At both ends of each stator tooth in a servo motor, something must carry 56 turns of 0.5 mm wire over the steel edge and keep them between radius 19 and 26.9; that makes 144,000 a year. Measured from the end of the stack, the tooth is 4.6 wide with a hole 1.8 (radial) x 1.4 at radius 27.4, 2.9 deep, slot insulation 0.25 thick stands 2.5 high along both flanks, and a ring that joins the coils rests 7.2 up and centres on the backs at radius 28.6. Strips 4.6 wide are pushed into the slots past the inner edges after winding, neighbours stand at 30° pitch, the rotor's room ends at radius 17, and the winding reaches 155 °C, with soldering close by.

Heat, soldering and thin walls point to PPS with 40 % glass, and the quantity to injection moulding.

A foot 4.4 wide stands on the tooth between the two cuffs of insulation. It is 2.6 high, so the saddle above clears the cuffs by 0.1. The saddle is 5.1 wide, as wide as tooth and insulation together, so the wire runs straight from slot to saddle. Its edges are rounded by 0.5 to spare the enamel.

The outer flange is 12.4 wide, because the coil is thickest there. Its back is curved to radius 28.6 for the ring. The inner flange is only 5 wide, which lets the 4.6 mm strips pass between neighbours, and it starts at radius 17.3, clear of the rotor's room.

A tapered peg, 1.7 x 1.3 x 2.5, places the former on its tooth. With 0.1 of play in the hole it doesn't grip, so the winding fixture must press the formers against the stack until the wire does. The mould parts at the top of the foot, with 1° of draft on the flanges.

The part in CadQuery (millimetres):

```python
"""Coil former."""

import cadquery as cq

DRAFT = 1
TOOTH_W = 4.6
SLOT_IN = 18
SLOT_OUT = 27.5
PEG_HOLE = (1.8, 1.4)
PEG_R = 27.4
PEG_L = 2.5
PEG_PLAY = 0.1
LINER_T = 0.25
CUFF = 2.5
FORMER_H, FOOT_H, SADDLE_H, SADDLE_R, FORMER_BACK_R = 7.2, CUFF + 0.1, CUFF + 0.7, 0.5, 28.6
WINDING_IN = 19
WINDING_OUT = 26.9


SADDLE_W = TOOTH_W + 2 * LINER_T


def make_coil_former():
    """Sits on the end of the tooth that lies along +X; its foot stands between the cuffs of two liners, and the wedges pass its narrow inner flange."""
    rise = FORMER_H - FOOT_H
    saddle = (
        cq.Workplane("XY", origin=(SLOT_IN, 0, FOOT_H))
        .box(SLOT_OUT - SLOT_IN, SADDLE_W, SADDLE_H - FOOT_H, centered=(False, True, False))
        .edges("|X and >Z")
        .fillet(SADDLE_R)
    )
    inner_flange = (
        cq.Workplane("XY", origin=(WINDING_IN - 1.7 / 2, 0, FOOT_H))
        .placeSketch(cq.Sketch().rect(1.7, SADDLE_W - 0.1).vertices().fillet(0.4))
        .extrude(rise, taper=DRAFT)
    )
    outer_flange = (
        cq.Workplane("XY", origin=(WINDING_OUT + 5 / 2, 0, FOOT_H))
        .rect(5, 12.4)
        .extrude(rise, taper=DRAFT)
    )
    back = cq.Workplane("XY").circle(FORMER_BACK_R).extrude(FORMER_H + 1, taper=DRAFT)
    foot = (
        cq.Workplane("YX", origin=(FORMER_BACK_R - 0.2 - 10.9 / 2, 0, FOOT_H))
        .rect(TOOTH_W - 0.2, 10.9)
        .extrude(FOOT_H, taper=DRAFT)
    )
    peg = (
        cq.Workplane("YX", origin=(PEG_R, 0, 0))
        .rect(PEG_HOLE[1] - PEG_PLAY, PEG_HOLE[0] - PEG_PLAY)
        .extrude(PEG_L, taper=2 * DRAFT)
    )
    return saddle.union(inner_flange).union(outer_flange).intersect(back).union(foot).union(peg)


result = make_coil_former()
```
